A robot's neck column has an open channel down its back, and the cables in it need covering so that they neither fall out nor show.

Heights are from the column's foot. The column is 32 wide and 24 deep. The channel is 22 wide and 21 deep, from height 8 to 147, with a 3 mm web left at the front. M4 screws come through that web from the front, on the centre line, at heights 38, 59 and 125, and reach up to 8.2 mm past it. Seven 2.5 mm cables run up the channel. They enter below height 22 and leave above 131, and they mustn't be pinched. Behind the column there's 5 mm to spare. The cover carries no load but an occasional tug on the cables. Five a year, in black.

The screws arrive at the bottom of a 21 mm deep channel, so the cover has to reach in to meet them. Three 8.5 mm posts do that, each with a heat-set insert in its end. Plate and posts come out as one piece in sintered black PA12, with no tool and no paint.

The posts stand on the web and hold the plate 0.3 mm off the column's edges. The screws therefore pull against solid posts and can't bow the plate, even if the posts come out 0.2 mm short. The posts also split the channel into two lanes, 6.75 mm wide, where the 2.5 mm cables lie free on both sides.

The plate is 2 thick and 30 wide, 1 mm inside the column on each side, so it can't be seen from the front. It runs from height 22 to 131 and leaves both cable openings free. Behind each insert the hole goes on to 11 mm, for the screw's tip.

The model, in CadQuery:

```python
"""Cable cover."""

import cadquery as cq

INSERT_LENGTH = {2: 3, 3: 5, 4: 6}
COLUMN_WIDE = 32
COLUMN_DEEP = 24
CHANNEL_WEB = 3
COVER_SCREWS, COVER_SPAN, COVER_T = (38, 59, 125), (22, 131), 2


def boss(points, d, length):
    return points.circle(d / 2).extrude(-length)


def insert_seats(points, d):
    """Seats for heat-set inserts, with room for the screw's tip."""
    seats = boss(points, d + 1, INSERT_LENGTH[d])
    return seats.union(boss(points, d + 0.3, INSERT_LENGTH[d] + 2.5))


half, web = COLUMN_DEEP / 2, CHANNEL_WEB - COLUMN_DEEP / 2
posts = cq.Workplane("XZ", origin=(0, web, 0)).pushPoints([(0, z) for z in COVER_SCREWS])

cover = (
    cq.Workplane("XZ", origin=(0, half + 0.3, sum(COVER_SPAN) / 2))
    .rect(COLUMN_WIDE - 2, COVER_SPAN[1] - COVER_SPAN[0])
    .extrude(-COVER_T)
    .edges("|Y")
    .fillet(4)
    .union(boss(posts, 8.5, half - web + 1))
    .cut(insert_seats(posts, 4))
    .cut(boss(posts, 4.3, 11))
)

result = cover
```
